People carry a 25 kg suitcase by this part, with bare hands, from -20 to +50 °C. It covers a steel bow of 8 mm rod that turns about an axis on the case: legs 120 mm apart, the crossbar's middle 36 mm above the axis, all bends of 12 mm radius. The case's edge lies 4.8 mm below the axis. The hand needs an opening of 95 by 30 mm. Bearings stand 72 mm either side of the middle, and the rod's ends must stay bare to turn in them. Let go, the handle folds over and comes to rest against the case's edge, which it must not scratch. 50,000 a year, in red.

The bare 8 mm rod would cut into the hand, so the grip makes it 17 mm wide and 14 mm thick, an oval. Over 95 mm of hand, 250 N is then about 0.15 MPa, half of what the rod would give.

It is soft vinyl, moulded straight over the rod. A sleeve pushed on could not pass the bends without a slit, and would twist. Away from the rounded ends, the vinyl is at least 3 mm thick.

The thickness is kept to 14 mm in the plane of the bow, because it comes off the opening. That leaves 106 mm between the legs, and 34 mm from the crossbar to the case's edge.

The grip runs down the legs to 12.5 mm above the axis. The lower bends end at 12 mm, so the mould closes on straight rod. Its ends are rounded by 2.5 mm, and these soft ends are what meets the case when the handle folds.

CAD program (FreeCAD, mm):

```python
"""Handle grip."""

import math

import FreeCAD as App
import Part
from FreeCAD import Vector

CORE_D, SPAN, RISE, CORE_R = 8, 60, 36, 12
GRIP_FROM, GRIP_T, GRIP_W, GRIP_END = 12.5, 14, 17, 2.5


def handle_line(start):
    bend_x, bend_y = SPAN - CORE_R, RISE - CORE_R
    mid = CORE_R * math.sqrt(0.5)
    left = Part.Arc(
        Vector(-SPAN, bend_y, 0),
        Vector(-bend_x - mid, bend_y + mid, 0),
        Vector(-bend_x, RISE, 0),
    )
    right = Part.Arc(
        Vector(bend_x, RISE, 0),
        Vector(bend_x + mid, bend_y + mid, 0),
        Vector(SPAN, bend_y, 0),
    )
    return Part.Wire([
        Part.makeLine(Vector(-SPAN, start, 0), Vector(-SPAN, bend_y, 0)),
        left.toShape(),
        Part.makeLine(Vector(-bend_x, RISE, 0), Vector(bend_x, RISE, 0)),
        right.toShape(),
        Part.makeLine(Vector(SPAN, bend_y, 0), Vector(SPAN, start, 0)),
    ])


def make_handle_core():
    profile = Part.Wire(Part.makeCircle(CORE_D / 2, Vector(-SPAN, 0, 0), Vector(0, -1, 0)))
    return handle_line(0).makePipeShell([profile], True, False)


ellipse = Part.Ellipse(
    Vector(-SPAN, GRIP_FROM, GRIP_W / 2),
    Vector(-SPAN - GRIP_T / 2, GRIP_FROM, 0),
    Vector(-SPAN, GRIP_FROM, 0),
)
grip = handle_line(GRIP_FROM).makePipeShell([Part.Wire(ellipse.toShape())], True, False)
end_edges = [e for e in grip.Edges if abs(e.CenterOfMass.y - GRIP_FROM) < 1e-3]
grip = grip.makeFillet(GRIP_END, end_edges)
grip = grip.cut(make_handle_core())

result = grip
Part.show(result)
```
